- Top plate of the floor base of a palletizing robot. It carries the robot's column and a sheet cabinet.
- Datum: the robot's upright axis, x = y = 0.
- Upright walls, 8 mm thick, are welded under it. Their outer faces bound a T: a crossbar from x = -730 to -500, y ±745, and a spine on to x = 750, y ±400. Pallets stand against these faces.
- Four more 8 mm walls are welded under it, across the spine from side to side: x = -298 to -290, -85 to -77, 92 to 100 and 305 to 313.
- Column: eight M12 screws at (±126, 0), (0, ±126) and (±126, ±126), reaching 14.5 mm below the column's foot.
- Cabinet flange: M5 screws at y ±220, x = -222, -102, -70, 93, 126, 395 and 675.
- Sensor leads pass at (-315, 190) in a bush for a Ø16 hole.
- The column tips with up to 2,500 N m in any direction, when a power cut stops the arm.
- The underside can't be reached once the base stands on the floor.
- 100 a year, in halls where trucks bump it.

Everything above must be screwed in from the top, so the plate itself has to hold the threads. I take 12 mm S235, which gives an M12 screw one diameter of thread. Tipping about the edge of a 300 mm column foot, 2,500 N m pulls about 2.5 kN on the worst screw, which is little for M12.

The T is laser-cut in one piece. Separate plates for crossbar and spine would put a weld across the corner where the two meet. The outline is flush with the walls' outer faces, so nothing sticks out toward the pallets.

The eight M12 and fourteen M5 threads go right through the plate, two of the M5 into the edge of a cross wall. They are drilled in a jig after the walls are welded on, because weld shrinkage would otherwise shift the patterns. The Ø16 lead hole needs no such accuracy and is cut with the outline.

CAD program (CadQuery, mm):

```python
"""Deck."""

import cadquery as cq

DECK_T = 12
BAR_X0, BAR_X1, BAR_HALF = -730, -500, 745
SPINE_X1, SPINE_HALF = 750, 400
DECK_WIRE = (-315, 190)  # the sensor leads come up here
SOLE_BOLT = 126
BUSHES = {"Deck bush": (14, 16, 12, 22, 1), "Column bush": (46, 50, 10, 58, 2)}  # edge guards: bore, hole, length, flange and its thickness
CAB_HALF = 210
RIM_SCREW = 10
RIM_SCREWS = {"end": (-222, -102), "bay": (-70, 93), "shell": (126, 395, 675)}


def rim_spots(*parts):
    return [(x, side * (CAB_HALF + RIM_SCREW)) for part in parts for x in RIM_SCREWS[part] for side in (-1, 1)]


SOLE_SPOTS = [(x * SOLE_BOLT, y * SOLE_BOLT) for x in (-1, 0, 1) for y in (-1, 0, 1) if x or y]


def make_deck():
    half = [(BAR_X0, -BAR_HALF), (BAR_X1, -BAR_HALF), (BAR_X1, -SPINE_HALF), (SPINE_X1, -SPINE_HALF)]
    return (
        cq.Workplane("XY")
        .polyline(half + [(x, -y) for x, y in half[::-1]])
        .close()
        .extrude(DECK_T)
        .faces(">Z")
        .workplane(origin=(0, 0, DECK_T))
        .pushPoints(SOLE_SPOTS)
        .hole(12)
        .pushPoints(rim_spots(*RIM_SCREWS))
        .hole(5)
        .pushPoints([DECK_WIRE])
        .hole(BUSHES["Deck bush"][1])
    )


result = make_deck()
```
